This part encloses the electronics on the bridge of a 1.8 m catamaran, 25 a year, in sun and salt spray. Distances are in mm, aft from amidships and up from the keels. It stands on a roof whose shoulders are 340 up, 210 either side of centre. Three lids need its top open from -340 to 457, above a seam that is 462 up amidships and rises aft at 2 degrees. Cross beams at -330 and 381 bolt to its sides with M5 pairs, 381 and 405 up. Hoses of 22 mm enter about 386 up: at 80, 115 and 308 to port, at -222, 115 and 308 to starboard. A camera looks forward from the nose, 405 up, and a radio mast stands at 530. The stern takes two 20 mm, one 16 mm and one 12 mm panel fittings, about 425 up. A bracket for the aft satellite antenna bolts to it with an M5 pair 87 either side of centre, 418 and 445 up. Two 16 mm cellular antennas stand out to port at 488 and 544, 424 up, on a plate with four M3 screws. The forward satellite antenna stands on a plinth on the nose, and its lead enters the top at -394.

A big, thin, closed shape at 25 a year points to thermoforming, and sun and salt to ASA. I start from 6 mm sheet for a mean wall of 3 mm.

The shell is 1,096 mm long, so its tail reaches behind the mast and gives the panel fittings a nearly upright face. It is 418 mm wide amidships, which sets its sides on the roof's shoulders, and narrows to a blunt nose for the camera. The sides lean in by 2 degrees and the ends by about 3, so it comes off its tool. The upper edges have an 18 mm radius.

It is formed 9 mm deeper than its nominal rim, and the foot is then routed to follow the roof. The lid opening is routed too, with 7 mm corners. Nose and tail keep their tops, which ties the sides together and leaves a seat for the mast. All fitting holes are drilled in one jig.

CAD program (FreeCAD, mm):

```python
"""Body."""

import math

import FreeCAD as App
import Part
from FreeCAD import Vector

WALL = 3
BOND = 0.1  # glue line; the shells are bedded on a gap-filling adhesive up to 3 thick
PORT, STARBOARD = -1, 1
SHEER = 265  # joint between hull and deck
FLANGE = 11.5


class Form:
    """A formed shell that stands on its rim. Each table has rows along x."""

    def __init__(self, plan, crown, edge, corners, rake, wall=WALL):
        self.plan = plan  # x, near side, far side at the rim
        self.crown = crown  # x, height over the rim
        self.edge = edge  # x, radius between wall and crown, lean of the wall
        self.corners = corners  # radius in plan, forward and aft
        self.rake = rake  # lean of the two end walls
        self.wall = wall


TUNNEL_SIDE = 254  # the pontoons keep their flange along the tunnel, which stands on it
BODY_RIM = 347
NOSE_X, STERN_X = -499, 597
BODY_HALF = ((NOSE_X, 50), (-418, 93), (-336, 135), (-240, 176), (-134, 202), (0, 209), (150, 208), (297, 204), (447, 200), (STERN_X, 196))
BODY_TOP = ((NOSE_X, 444), (-420, 478), (-336, 507), (-240, 530), (-134, 542), (-20, 543), (120, 535), (240, 523), (357, 509), (477, 495), (STERN_X, 481))
BODY_EDGE, BODY_LEAN, BODY_RAKE = 18, 0.035, (0.05, 0.06)
BODY_SKIRT = 9  # formed so far below the rim, to reach the tunnel amidships
BODY = Form(tuple((x, -w, w) for x, w in BODY_HALF), tuple((x, z - BODY_RIM) for x, z in BODY_TOP),
            ((NOSE_X, BODY_EDGE, BODY_LEAN), (STERN_X, BODY_EDGE, BODY_LEAN)), (21, 21), BODY_RAKE)
SEAM_Z, SEAM_SLOPE = 462, 2  # the lids' lower edge rises aft, and the bay inside lies parallel to it
BAY = App.Placement(Vector(0, 0, SEAM_Z), App.Rotation(Vector(0, 1, 0), -SEAM_SLOPE))
SEAMS = (-338, -135, 120, 456)
SHADOW_GAP = 5
SEAM_CORNER = 7
ROOF = -90  # underside of the tunnel roof in the bay
LEG_SLOPE = math.degrees(math.atan(3 / 4))
HAUNCH = (200, 343)  # y and z of a point on the tunnel's sloping underside
TUNNEL_LEAN, TUNNEL_RADIUS = 3, 55
FRAMES = ((-330, 1), (381, -1))  # x of the smaller face, and the way to the other
BEAM_BOLT, BEAM_BOLT_Z = 22, (381, 405)  # along the tab, and heights
CONDUIT_D = 22
BODY_LEADS = {"probe": (-222, 390), "sonar": (115, 385), "profiler": (80, 385), "motor": (308, 386)}  # x, z
GROMMET_HOLE = 14  # passes a 13 mm plug
PLINTH_LEAD_X = -394
MAST_X = 530
MAST_SCREW_R = 20.5
CAMERA_Z = 405
BEZEL_SCREW = 20
STUB_PLATE_AT = (513, 420)
STUB_X = (-25, 31)
STUB_Z = 4
STUB_SCREW = (48, 25)
STERN_FITTINGS = {"socket": (-130, 427, 20), "main": (-11, 431, 20), "gland": (42, 425, 12), "stop": (138, 422, 16)}  # y, z, thread
WING_ROOT = (403, 460)
WING_SCREW_Y = 87
WING_SCREW_PITCH = 27
UP = Vector(0, 0, 1)


def tan(degrees):
    return math.tan(math.radians(degrees))


def curve(rows, x):
    """The rows' values at x, on a fair curve that never overshoots them."""
    def rate(i):
        return [(b - a) / (rows[i + 1][0] - rows[i][0]) for a, b in zip(rows[i], rows[i + 1])]

    def slope(i):
        if i in (0, len(rows) - 1):
            return rate(max(i - 1, 0))
        return [2 * p * q / (p + q) if p * q > 0 else 0 for p, q in zip(rate(i - 1), rate(i))]

    k = min(max(sum(row[0] <= x for row in rows) - 1, 0), len(rows) - 2)
    h = rows[k + 1][0] - rows[k][0]
    t = min(max((x - rows[k][0]) / h, 0), 1)
    past = x - rows[k][0] - t * h
    return [(1 + 2 * t) * (1 - t) ** 2 * a + t * (1 - t) ** 2 * h * p + t * t * (3 - 2 * t) * b + t * t * (t - 1) * h * q + past * (q if t else p)
            for a, b, p, q in zip(rows[k], rows[k + 1], slope(k), slope(k + 1))][1:]


def gradient(rows, x, column=0):
    return curve(rows, x + 0.5)[column] - curve(rows, x - 0.5)[column]


def stations(plan, corners):
    """For each side of a plan: its forward corner, its length and its aft corner, as (point, outward, x of the rows)."""
    sides = []
    for column, way in enumerate((-1, 1)):
        def at(x):
            out = Vector(-way * gradient(plan, x, column), way, 0).normalize()
            return Vector(x, curve(plan, x)[column], 0), out, x

        turns = []
        for end, radius, aft in zip((plan[0][0], plan[-1][0]), corners, (-1, 1)):
            x = end
            for _ in range(12):
                point, out, _ = at(x)
                x += end - aft * radius - (point - out * radius).x
            point, out, _ = at(x)
            normals = (out, (out + Vector(aft, 0, 0)).normalize(), Vector(aft, 0, 0))
            turns.append([(point + (n - out) * radius, n, x) for n in normals][::aft])
        first, last = turns[0][0][2], turns[1][0][2]
        count = round((plan[-1][0] - plan[0][0]) / 25)
        sides.append([turns[0], [at(first + (last - first) * k / count) for k in range(count + 1)], turns[1]])
    return sides


def spline(points):
    bspline = Part.BSplineCurve()
    bspline.interpolate(Points=points, Parameters=[float(k) for k in range(len(points))])
    return bspline.toShape()


def ring_edges(ring):
    return [[Part.Arc(*bow).toShape(), spline(side), Part.Arc(*stern).toShape()] for bow, side, stern in ring]


def ring_wire(ring):
    near, far = ring_edges(ring)
    return Part.Wire([*near, Part.makeLine(ring[0][2][2], ring[1][2][2]), *far[::-1], Part.makeLine(ring[1][0][0], ring[0][0][0])])


def fan(a, b):
    """Five directions at even angles from a to b."""
    middle = (a + b).normalize()
    return [a, (a + middle).normalize(), middle, (middle + b).normalize(), b]


def profile(form, station, way, depth, skirt):
    """Points up the wall and over its edge at one station, on the skin that lies depth under the outer one."""
    point, out, x = station
    radius, lean = curve(form.edge, x)
    along = (x - form.plan[0][0]) / (form.plan[-1][0] - form.plan[0][0])
    rise = Vector(form.rake[0] * (1 - along) - form.rake[1] * along, -way * lean, 1)
    wall = (out - UP * out.dot(rise)).normalize()
    centre = point - wall * radius
    crown = UP
    for _ in range(12):
        touch = centre + crown * radius
        crown = Vector(-gradient(form.crown, touch.x), 0, 1).normalize()
        centre = centre + rise * (curve(form.crown, touch.x)[0] - touch.z)
    edge = [centre + n * (radius - depth) for n in fan(wall, crown)]
    return [point - wall * depth + rise * (wall.z * depth - skirt)] + edge


def skin(form, depth, skirt=0):
    """The faces of a shell's skin, lofted through rings, and the wire on which they stand."""
    grid = [[[profile(form, s, way, depth, skirt) for s in run] for run in side] for side, way in zip(stations(form.plan, form.corners), (-1, 1))]
    rings = [[[[points[k] for points in run] for run in side] for side in grid] for k in range(len(grid[0][0][0]))]
    wires = [ring_wire(ring) for ring in rings]
    wall = Part.makeLoft(wires[:2], False, True, False, 8)
    edge = Part.makeLoft(wires[1:], False, False, False, 8)
    crown = [Part.makeRuledSurface(a, b) for a, b in zip(*ring_edges(rings[-1]))]
    return wall.Faces + edge.Faces + crown, wires[0]


def sewn(faces):
    skins = Part.makeCompound(faces)
    skins.sewShape()
    solid = Part.Solid(skins.Shells[0])
    if not solid.isValid():
        solid.fix(1e-7, 1e-7, 1e-3)
    return solid


def formed(form, skirt=0):
    """The shell, one wall thick."""
    (outer, outer_foot), (inner, inner_foot) = skin(form, 0, skirt), skin(form, form.wall, skirt)
    foot = Part.makeFace([outer_foot, inner_foot], "Part::FaceMakerBullseye")
    return sewn(outer + inner + foot.Faces)


DECK_TOP = SHEER + WALL


def body_rake(x):
    return BODY_RAKE[0] - sum(BODY_RAKE) * (x - NOSE_X) / (STERN_X - NOSE_X)


NOSE_RAKE, STERN_RAKE = (body_rake(corner[0][2]) for corner in stations(BODY.plan, BODY.corners)[0][::2])


def top_z(x):
    return curve(BODY_TOP, x)[0]


def tunnel_body(rise=0.0, foot=DECK_TOP):
    """The room under the tunnel, grown by rise."""
    wall_y = TUNNEL_SIDE - FLANGE + rise + (DECK_TOP - foot) * tan(TUNNEL_LEAN)
    haunch_z = HAUNCH[1] + rise / math.cos(math.radians(LEG_SLOPE))
    knee = (haunch_z - foot - (wall_y - HAUNCH[0]) * tan(LEG_SLOPE)) / (1 - tan(TUNNEL_LEAN) * tan(LEG_SLOPE))
    half = [(wall_y, foot), (wall_y - knee * tan(TUNNEL_LEAN), foot + knee)]
    outline = [*half, (0, haunch_z + HAUNCH[0] * tan(LEG_SLOPE)), *[(-y, z) for y, z in half[::-1]]]
    points = [Vector(-680, y, z) for y, z in outline]
    room = Part.Face(Part.makePolygon(points + points[:1])).extrude(Vector(2 * 680, 0, 0))
    above = Part.makeBox(2000, 1000, 300, Vector(-1000, -500, ROOF + rise)).transformed(BAY.toMatrix())
    room = room.cut(above).Solids[0]
    return room.makeFillet(TUNNEL_RADIUS + rise, [e for e in room.Edges if e.Length > 1000 and e.CenterOfMass.z > foot + 1])


SIDES = (PORT, STARBOARD)
OTHER_WELL = {PORT: "probe", STARBOARD: "profiler"}


def facing(point, normal, x_dir=Vector(0, 1, 0)):
    """A place whose z looks along normal."""
    normal = Vector(normal).normalize()
    x_dir = x_dir - normal * normal.dot(x_dir)
    return App.Placement(point, App.Rotation(x_dir, normal.cross(x_dir), normal, "ZXY"))


def shift(x, y):
    return App.Placement(Vector(x, y, 0), App.Rotation())


def on_side(x, z, side):
    half = curve(BODY_HALF, x)[0] - (z - BODY_RIM) * BODY_LEAN
    slope = gradient(BODY_HALF, x)
    shear = body_rake(x)
    return facing(Vector(x + shear * (z - BODY_RIM), side * half, z), Vector(-slope, side, BODY_LEAN + slope * shear), Vector(1, 0, 0))


def on_stern(y, z):
    return facing(Vector(STERN_X + (z - BODY_RIM) * STERN_RAKE, y, z), Vector(1, 0, -STERN_RAKE))


def body_ways(side):
    return [on_side(x, z, side) for name, (x, z) in BODY_LEADS.items() if name != OTHER_WELL[side]]


def beam_wall(k, side):
    """On the body's side, where a beam is bolted to it: x runs along the tab from the beam's face, y along the bend, up or down."""
    x, way = FRAMES[k]
    wall = on_side(x + way * BEAM_BOLT, sum(BEAM_BOLT_Z) / 2, side)
    x_dir = wall.Rotation.multVec(Vector(1, 0, 0))
    corner = wall.Base - x_dir * ((wall.Base.x - x) / x_dir.x)
    return facing(corner, wall.Rotation.multVec(UP), x_dir * way)


def beam_bolts(k, side):
    wall = beam_wall(k, side)
    x_dir, y_dir, z_dir = (wall.Rotation.multVec(axis) for axis in (Vector(1, 0, 0), Vector(0, 1, 0), UP))
    up = y_dir * math.copysign(1, y_dir.z)
    return [facing(wall.Base + x_dir * BEAM_BOLT + up * (z - wall.Base.z), z_dir, x_dir) for z in BEAM_BOLT_Z]


def corners(x, y):
    return [(a * x, b * y) for a in (-1, 1) for b in (-1, 1)]


MAST_PLACE = facing(Vector(MAST_X, 0, top_z(MAST_X)), Vector(-gradient(BODY_TOP, MAST_X), 0, 1), Vector(1, 0, 0))
PLINTH_LEAD_PLACE = facing(Vector(PLINTH_LEAD_X, 0, top_z(PLINTH_LEAD_X)), Vector(-gradient(BODY_TOP, PLINTH_LEAD_X), 0, 1))
MAST_BOLTS = [MAST_PLACE * App.Placement(Vector(0, 0, 0), App.Rotation(UP, angle)) * shift(MAST_SCREW_R, 0) for angle in (0, 120, 240)]
CAMERA_PLACE = facing(Vector(NOSE_X + (CAMERA_Z - BODY_RIM) * NOSE_RAKE, 0, CAMERA_Z), Vector(-1, 0, NOSE_RAKE))
BEZEL_BOLTS = [CAMERA_PLACE * shift(*spot) for spot in corners(BEZEL_SCREW, BEZEL_SCREW)]
STUB_PLACE = on_side(STUB_PLATE_AT[0] + 4, STUB_PLATE_AT[1], PORT)
STUB_BOLTS = [STUB_PLACE * shift(*spot) for spot in corners(*STUB_SCREW)]
STUBS = [STUB_PLACE * shift(x, STUB_Z) for x in STUB_X]
FITTINGS = {name: on_stern(y, z) for name, (y, z, _) in STERN_FITTINGS.items()}
WING_PLACES = [on_stern(side * WING_SCREW_Y, sum(WING_ROOT) / 2) for side in SIDES]
WING_BOLTS = [place * shift(0, way * WING_SCREW_PITCH / 2) for place in WING_PLACES for way in (-1, 1)]
BEAM_BOLTS = [place for side in SIDES for k in range(len(FRAMES)) for place in beam_bolts(k, side)]


def body_holes():
    """Place and diameter of each hole drilled in the central body."""
    rows = [(body_ways(PORT) + body_ways(STARBOARD), CONDUIT_D), ([PLINTH_LEAD_PLACE, MAST_PLACE], GROMMET_HOLE), ([CAMERA_PLACE], 25), (BEZEL_BOLTS + STUB_BOLTS, 3.4), (STUBS, 16.5),
            (WING_BOLTS + BEAM_BOLTS, 5.5), (MAST_BOLTS, 4.5), *[([FITTINGS[name]], d + 0.5) for name, (_, _, d) in STERN_FITTINGS.items()]]
    return [(place, d) for places, d in rows for place in places]


def trimmed_body():
    body = formed(BODY, skirt=BODY_SKIRT).translated(Vector(0, 0, BODY_RIM))
    body = body.cut(tunnel_body(WALL + BOND))
    ends = (SEAMS[0] - 2.5, SEAMS[-1] + 1)
    points = [Vector(x, -300, SEAM_Z - SHADOW_GAP / 2 + x * tan(SEAM_SLOPE)) for x in ends] + [Vector(x, -300, 600) for x in ends[::-1]]
    opening = Part.Face(Part.makePolygon(points + points[:1])).extrude(Vector(0, 2 * 300, 0))
    opening = opening.makeFillet(SEAM_CORNER, [e for e in opening.Edges if e.BoundBox.YLength > 300])
    return body.cut(opening)


drills = [Part.makeCylinder(d / 2, WALL + 4, Vector(0, 0, -WALL - 2)).transformed(place.toMatrix()) for place, d in body_holes()]
result = trimmed_body().cut(drills)
Part.show(result)
```
